One plate is wanted to carry a robot arm on the corner of a cart's frame.

All positions are from the arm's axis, x outward and y to the rear. The arm's foot is stiff and 190 mm across. It is held by four M8 screws on a 170 mm circle, at 45° to the axes, through 12 mm of foot and a washer, and located by two 8 mm pins on the same circle at y = 0. A loose cover, 156 mm across, closes its underside and must be kept from falling out. A cable plug hangs below its middle and is fitted by hand.

The plate lies on three frame members 30 mm wide, with M5 slots along their middles: at y = −93, at y = 107 and at x = 87. The frame's outer corner is at x = 102, y = −108; do not pass it. Inward there is room to x = −115.

The arm can tilt its foot with 330 N m in any direction. Outdoor use.

I cut a 210 × 230 mm plate from 12 mm 6061-T6 by laser. It ends flush with the frame's corner and covers all three members. The holes that matter are drilled in a jig afterwards. Bare 6061 stands outdoor use.

A 146 mm opening gives a hand access to the plug, and leaves a 5 mm rim under the foot's 156 mm cover, which traps it. Four M8 threads and two reamed pin holes go through the plate.

Eight M5 screws hold it down, three on each cross member and two on the outer one. Tilted along y, the two rows 200 mm apart see 330 / 0.2 = 1650 N. From the M8 screws to the farther row is a 47 mm lever, so the plate bends with 78 N m over a 111 mm width: 29 MPa. A tilt that lifts the inner rear corner is worse: one M8 takes 330 / 0.17 = 1940 N, and bends the 59 mm left between opening and inner edge with 91 N m: 65 MPa, about a quarter of the yield strength. Strength would allow less, but 12 mm gives the M8 a thread of 1.5 diameters and keeps the arm's seat stiff.

The part in CadQuery (millimetres):

```python
"""Arm plate."""

import cadquery as cq

CLEARANCE = {2.5: 2.9, 3: 3.4, 4: 4.5, 5: 5.5, 6: 6.6, 8: 9.0}
PIN_PRESS = 0.015  # a dowel, itself m6, in a reamed hole

BAR = 30
WIDTH = 1120
SIDE_X = (WIDTH - BAR) / 2
FRONT_Y = BAR / 2
ARM_BRACE_Y = 215
ARM_X, ARM_Y = 458, 108
ARM_PLATE_X, ARM_PLATE_T, ARM_PLATE_BORE = (350, WIDTH / 2), 12, 146
ARM_PLATE_SCREWS = [(x, y) for x in (366, 400, 516) for y in (FRONT_Y, ARM_BRACE_Y)] + [(SIDE_X, 42), (SIDE_X, 178)]
FOOT_BOLT_R = 85


def make_arm_plate():
    """The arm's axis is at the origin."""
    (x0, x1), y1 = ARM_PLATE_X, ARM_BRACE_Y + BAR / 2
    plate = (
        cq.Workplane("XY")
        .center((x0 + x1) / 2 - ARM_X, y1 / 2 - ARM_Y)
        .rect(x1 - x0, y1)
        .extrude(ARM_PLATE_T)
        .edges("|Z")
        .fillet(5)
    )
    return (
        plate
        .faces(">Z").workplane(origin=(0, 0, 0))
        .hole(ARM_PLATE_BORE)
        .faces(">Z").workplane(origin=(0, 0, 0))
        .pushPoints([(x - ARM_X, y - ARM_Y) for x, y in ARM_PLATE_SCREWS])
        .hole(CLEARANCE[5])
        .faces(">Z").workplane(origin=(0, 0, 0))
        .polarArray(FOOT_BOLT_R, 45, 360, 4)
        .hole(8)
        .faces(">Z").workplane(origin=(0, 0, 0))
        .polarArray(FOOT_BOLT_R, 0, 360, 2)
        .hole(8 - PIN_PRESS)
    )


result = make_arm_plate()
```
